A small camera boat has a sloping strip of deck along each side, and this part closes one of them against splashes in fresh and salt water; we need two a year, for mirrored sides. It lies on five ribs, 8 mm thick, whose tops fall outward at 25 degrees: measured from the top of that slope at the third rib, they stand at −210, −105, 0, 127 and 210 mm along the hull, each with M3 threads 7 and 41 mm down the slope, and a 10 mm wide strap is clamped over the deck on each. A vertical plate edge stands at the top of the slope, a vertical rim face 47 mm further out (measured level), and the end decks begin 214.2 mm fore and aft; the only load is handling.

Nothing here needs a fold, so the part is a flat rectangle, laser-cut from 1 mm 5052-H32, which stands salt water without paint. The ribs and straps hold it at most 127 mm apart, and at this thickness it weighs under 60 g.

The length is 428 mm, which ends flush with the outer ribs and leaves 0.2 mm to each end deck. The width is 50.6 mm, starting 0.4 mm down the slope. With the 25 degree tilt that leaves about 0.36 mm to the plate edge above and the same to the rim below.

Ten 3.4 mm holes match the ribs' threads. The last ones lie 4 mm from the ends, so 2.3 mm of metal remains there, under the strap. No hole is countersunk, so the same piece turned over fits the other side, although the ribs are unevenly spaced.

CAD program (CadQuery, mm):

```python
"""Side deck."""

import cadquery as cq

CLEAR = {2: 2.4, 2.5: 2.8, 3: 3.4, 4: 4.5}  # clearance holes, ISO 273 medium, except M2.5 (not used here), for which it gives 2.9
SKIN = 1
BAR = 8
LENGTH = 620
BEAM = 200
END_Y = (LENGTH - BEAM) / 2
RIBS_Y = (-END_Y, -105, 0, 127, END_Y)
DECK_L = 2 * END_Y + BAR
SIDE_DECK_W = 50.6
STRAP_HOLES = (7, 41)


deck = (
    cq.Workplane("XY")
    .center(0.4 + SIDE_DECK_W / 2, 0)
    .rect(SIDE_DECK_W, DECK_L)
    .extrude(SKIN)
)
holes = (
    cq.Workplane("XY")
    .pushPoints([(u, y) for u in STRAP_HOLES for y in RIBS_Y])
    .circle(CLEAR[3] / 2)
    .extrude(SKIN)
)

result = deck.cut(holes)
```
